- Holds a robot joint's output bearing and bolts the joint to the robot's frame plate.
- Datum: the frame plate's face, z = 0, positive into the joint. Angles run counterclockwise seen from the joint's rear, 0° at the right and 90° on top.
- Frame plate: eight M4 screws on a 106 mm circle from 22.5°; four 3 mm dowels on it from 11.25°, 4 mm long; an 81 mm spigot, 2.5 mm long.
- Bearing: outer race 86 mm outside, 81 mm inside, z = 3 to 11. The inner race turns.
- A spring ring, 114 mm across and 0.6 mm thick, lies behind the race at z = 10.75 and needs the race proud of its seat.
- Gear ring: a 114 mm spigot behind the spring ring, and a shoulder at z = 17. Eight M4 tie screws from 0° and four 3 mm spring pins from 11.25°, starting at z = 5, join it on the 106 mm circle.
- Loads: 44.5 N m of tilt, 16 N m of torque; in a fall, 500 N on the bearing along positive z, out of its seat.
- Six a year; room 130 mm across.

A PETG print is light and needs no tooling, but it scatters more than a bearing allows. So the ring is printed face down with stock, and the bearing seat, the spigot's bore and the pin holes are milled.

The seat is 86.1 mm across, which leaves room for epoxy; warm plastic grows away from an outer race, so a press fit would loosen. It is 7.75 mm deep, so the race stands 0.25 mm proud and loads the spring ring. The 3 mm lip in front has an 81 mm bore. It touches the outer race only, and the same bore centres the frame plate's spigot.

Tie screw heads sink into 6.5 mm counterbores, clear of the frame plate. The spring pin holes run right through, so their open front ends take the dowels. A skirt of 114.5 mm bore surrounds the gear ring's spigot and stops at z = 16.75, so the tie screws clamp through the spring ring and not through the skirt.

The part in FreeCAD (millimetres):

```python
"""Front ring. Seat of the output bearing; its face bolts to the frame plate."""

import math

import FreeCAD as App
import Part
from FreeCAD import Vector

BODY_D = 118
FRONT_LEN = 17
LEAD_IN = 0.5  # chamfer of seats and spigots
SEAM = 0.3  # edge break of the printed rings
BOND = 0.1
LOOSE = 0.5
M4_CLEAR = 4.5
M4_CBORE = 9.2
INSERT_HOLE_DEPTH = 7.5
M4_INSERT_D = 5.6
TIE_R = 53
TIE_COUNT = 8
TIE_SEAT = 6.5
HIP_PHASE = 180 / TIE_COUNT  # the inserts for the frame plate's screws lie between the tie screws
STACK_PINS = 4
STACK_PIN_D = 3
STACK_PIN_PHASE = HIP_PHASE / 2
MAIN_BEARING = (70, 86, 8, 75)  # RAU7008 crossed rollers, 370 N m static: it alone carries the leg's tilting moment
LIP_T, LIP_D = 3, 81  # the lip bears on the outer race only; its bore is the register for the frame plate's spigot
X_RACE = LIP_T + MAIN_BEARING[2]
OUTER_NIP = 0.25
X_RETAINER = X_RACE - OUTER_NIP
SPIGOT_D = 114
SKIRT_RELIEF = 0.25  # so that the tie screws clamp through the retainer


def section(*points):
    """Half section through (radius, height) points, to be revolved about Z."""
    corners = [Vector(r, 0, z) for r, z in points]
    return Part.Face(Part.makePolygon(corners + corners[:1]))


def polar(count, phase=0):
    """Points on the tie screws' circle, at the front face."""
    angles = [math.radians(phase + i * 360 / count) for i in range(count)]
    return [Vector(TIE_R * math.cos(a), TIE_R * math.sin(a), 0) for a in angles]


outer, skirt, bore, end = BODY_D / 2, (SPIGOT_D + LOOSE) / 2, (MAIN_BEARING[1] + BOND) / 2, FRONT_LEN - SKIRT_RELIEF
ring = section((LIP_D / 2 + LEAD_IN, 0), (outer - SEAM, 0), (outer, SEAM), (outer, end),
               (skirt + LEAD_IN, end), (skirt, end - LEAD_IN), (skirt, X_RETAINER), (bore + LEAD_IN, X_RETAINER),
               (bore, X_RETAINER - LEAD_IN), (bore, LIP_T), (LIP_D / 2, LIP_T),
               (LIP_D / 2, LEAD_IN)).revolve(Vector(0, 0, 0), Vector(0, 0, 1), 360)

holes = []
for p in polar(TIE_COUNT):
    holes.append(Part.makeCylinder(M4_CLEAR / 2, FRONT_LEN, p))
    holes.append(Part.makeCylinder(M4_CBORE / 2, TIE_SEAT, p))
for p in polar(TIE_COUNT, HIP_PHASE):
    holes.append(Part.makeCylinder(M4_INSERT_D / 2, INSERT_HOLE_DEPTH, p))
    holes.append(Part.makeCone(M4_INSERT_D / 2 + SEAM, M4_INSERT_D / 2, SEAM, p))
for p in polar(STACK_PINS, STACK_PIN_PHASE):
    holes.append(Part.makeCylinder(STACK_PIN_D / 2, X_RETAINER, p))
    holes.append(Part.makeCone(STACK_PIN_D / 2 + LEAD_IN, STACK_PIN_D / 2, LEAD_IN, p))
    holes.append(Part.makeCone(STACK_PIN_D / 2, STACK_PIN_D / 2 + LEAD_IN, LEAD_IN,
                               p + Vector(0, 0, X_RETAINER - LEAD_IN)))

result = ring.cut(holes)
Part.show(result)
```
